Two legs and two slide bars of an extending table's half frame hang on this hidden member. Coordinates: x from the centreline, y from the split, z from the frame's lower edge.

Legs screw in from below at x = ±335, y = 295. Each has a 77 mm drum and an M10 bolt standing 39 mm up, into a tapped steel plate 50 × 25 × 10 with two 4 × 25 wood screws at ±17 mm. Slide bars rest at z = 40, out to y = 306. They are screwed from below with 5 × 75 screws at y = 208 and 242, x = ±289.5 or ±380.5 depending on the half.

Side aprons have inner faces at x = ±458 and housings 14 deep, 40 high, from y = 240. The end rail leaves room to y = 322. Screws at x = ±80, y = 285 above must stay reachable from below.

A knock at the floor, 626 mm down, is 200 N. The plate must stay put with the leg off. Moisture changes by 5 points. Quantity: 120 a year.

Nobody sees it, so it is beech: hard under the plates and cheaper than a show wood. It is 944 × 130 × 40 mm and reaches from y = 192 to 322, wide enough for both rows of slide screws.

A 200 N knock makes 125 Nm. With a lever of about 30 mm from the bolt to the pressed side of the drum, the bolt pulls the plate down with 4.2 kN, or 3.7 MPa on the wood beneath it. The plate sits in a round-ended pocket 12 mm deep, with 28 mm of beech below. The bolt then ends at z = 39, 1 mm below the bearer's upper face.

The tenons are only 70 mm of the 130 mm width, so less wood swells inside the glued joint. The shoulders stand 1 mm clear of the aprons.

All eight slide-screw holes are drilled, so one piece serves either half. Two 14 mm holes admit a screwdriver to the screws above. The blank is sawn and routed, and the screw holes are drilled in a jig.

The part in CadQuery (millimetres):

```python
"""Bearer. Origin: middle of the underside. The two 14 mm holes let a screwdriver reach the screws above."""

import cadquery as cq

FRAME_X = 480
FRAME_Y = 330
APRON_T = 22
LAP = 8
RAIL_L = 2 * (FRAME_X - LAP)
INNER_X = FRAME_X - APRON_T
INNER_Y = FRAME_Y - APRON_T
BEARER_W, BEARER_T, BEARER_R = 130, 40, 6
BEARER_Y = FRAME_Y - LAP - BEARER_W / 2
STUB_W = 70
STUB_R = 10
SHOULDER_GAP = 1
STUB_Y = FRAME_Y - LAP - STUB_W
LEG_X, LEG_Y = 335, 295
BOLT_D = 10
PLATE_L = 50
PLATE_T = 10
POCKET_W = 26
POCKET_DEPTH = 12
PLATE_SCREW, PLATE_SCREW_XS = (4, 25), (-17, 17)  # two wood screws keep the plate over its hole while the leg is off
BAR_W = 34
MIDDLE_W = 44
BAR_GAP = 1.5
SLIDE_X = LEG_X
BAR_PITCH = (BAR_W + MIDDLE_W) / 2 + BAR_GAP
BAR_XS = (-SLIDE_X - BAR_PITCH, SLIDE_X - BAR_PITCH)
GROOVE_DEPTH = 10
BAR_SCREW_X = -GROOVE_DEPTH / 2
TOP_SCREW_Y = 20
BEARER_SCREW_YS = (208, 242)
BUTTON_L = 40
BUTTON_GAP = 3
RAIL_BUTTON_X, ACCESS_D = 80, 14
BUTTON_REACH = BUTTON_L / 2 + BUTTON_GAP
BUTTON_AT = [(-RAIL_BUTTON_X, INNER_Y - BUTTON_REACH), (RAIL_BUTTON_X, INNER_Y - BUTTON_REACH)]
LONG_SCREW = (5, 75)
PILOT, CLEAR = {3: 2.1, 4: 2.8, 5: 3.5, 10: 7}, {3: 3.2, 4: 4.5, 5: 5.5, 10: 11}
TOP_SCREW_AT = [(side * (x + BAR_SCREW_X), TOP_SCREW_Y) for x in BAR_XS for side in (1, -1)]  # every top and bearer is drilled for both outer and inner bars
BEARER_SCREW_AT = [(x, y) for x, _ in TOP_SCREW_AT for y in BEARER_SCREW_YS]
PLATE_SCREW_AT = [(side * LEG_X + x, LEG_Y) for side in (-1, 1) for x in PLATE_SCREW_XS]
LEG_AT = [(-LEG_X, LEG_Y), (LEG_X, LEG_Y)]


def pilot_depth(screw, through):
    """A pilot hole ends 1 beyond the tip of a screw that has passed through so much."""
    return screw[1] - through + 1


# Workplanes with the table's middle as origin
top = cq.Workplane("XY", origin=(0, -BEARER_Y, BEARER_T))
pocket_floor = cq.Workplane("XY", origin=(0, -BEARER_Y, BEARER_T - POCKET_DEPTH))
underside = cq.Workplane(cq.Plane(origin=(0, -BEARER_Y, 0), xDir=(1, 0, 0), normal=(0, 0, -1)))  # its y runs backwards

shoulders = (
    cq.Workplane("XY")
    .pushPoints([(side * (INNER_X - SHOULDER_GAP + BEARER_W / 2), STUB_Y - BEARER_Y - BEARER_W / 2) for side in (-1, 1)])
    .rect(BEARER_W, BEARER_W)
    .extrude(BEARER_T)
    .edges("|Z")
    .fillet(STUB_R)
)

bearer = (
    cq.Workplane("XY")
    .box(RAIL_L, BEARER_W, BEARER_T, centered=(True, True, False))
    .faces("<Y")
    .edges(">Z")
    .fillet(BEARER_R)
    .cut(shoulders)
)

bearer = (
    bearer.copyWorkplane(top)
    .pushPoints(LEG_AT)
    .slot2D(PLATE_L + POCKET_W, POCKET_W)
    .cutBlind(-POCKET_DEPTH)
)
bearer = bearer.copyWorkplane(top).pushPoints(LEG_AT).hole(CLEAR[BOLT_D])
bearer = bearer.copyWorkplane(top).pushPoints(BUTTON_AT).hole(ACCESS_D)
bearer = (
    bearer.copyWorkplane(underside)
    .pushPoints([(x, -y) for x, y in BEARER_SCREW_AT])
    .cskHole(CLEAR[LONG_SCREW[0]], 2 * LONG_SCREW[0], 90)
)
bearer = (
    bearer.copyWorkplane(pocket_floor)
    .pushPoints(PLATE_SCREW_AT)
    .hole(PILOT[PLATE_SCREW[0]], pilot_depth(PLATE_SCREW, PLATE_T))
)

result = bearer
```
